On a toy scooter's 10 mm axles, loose spacers keep the wheels in place sideways. At the front, 28.5 mm must be filled on each side between the wheel's hub and the flattened fork end; at the right rear, 14.5 mm between the axle cover and a 20 mm washer. The hub's end may be a ring from 15.2 to 20.5 mm in diameter, and the wheels need a little end play to turn freely; 60,000 scooters a year are built by hand.

Half of 28.5 is 14.25, almost the rear gap. One 14 mm spacer therefore serves everywhere, two end to end on each side at the front and one at the rear. That needs a single mould for 300,000 pieces, and the assembler cannot pick the wrong length. It leaves about half a millimetre of play in each place.

It is moulded in polypropylene, as it only takes light side loads. The outside is 19 mm, so it overlaps the hub's hollow ring by nearly 2 mm all round; a spacer under 15.2 mm would slip inside it.

The bore is cored from both ends and narrowest in the middle, at 10.4 mm. It slides over the axle either way round.

CAD program (CadQuery, mm):

```python
"""Spacer."""

import math
import cadquery as cq

AXLE = 10
SPACER_D, SPACER_L = 19, 14


def lean(height, draft):
    return abs(height) * math.tan(math.radians(draft))


def post(r, z0, z1, draft=0.7):
    """A round post, radius r at z0, that narrows toward z1."""
    return turned((0, z0), (r, z0), (r - lean(z1 - z0, draft), z1), (0, z1))


def bearing(d, z0, waist, z1):
    """A cored bore whose two pins meet at its waist, d across."""
    return turned(
        (0, z0),
        (d / 2 + lean(waist - z0, 0.6), z0),
        (d / 2, waist),
        (d / 2 + lean(z1 - waist, 0.6), z1),
        (0, z1),
    )


def turned(*points):
    """Points (r, z) revolved about z."""
    return cq.Workplane("XZ").polyline(points).close().revolve(360, (0, 0, 0), (0, 1, 0))


spacer = post(SPACER_D / 2, 0, SPACER_L).cut(bearing(AXLE + 0.4, 0, SPACER_L / 2, SPACER_L))

result = spacer
```
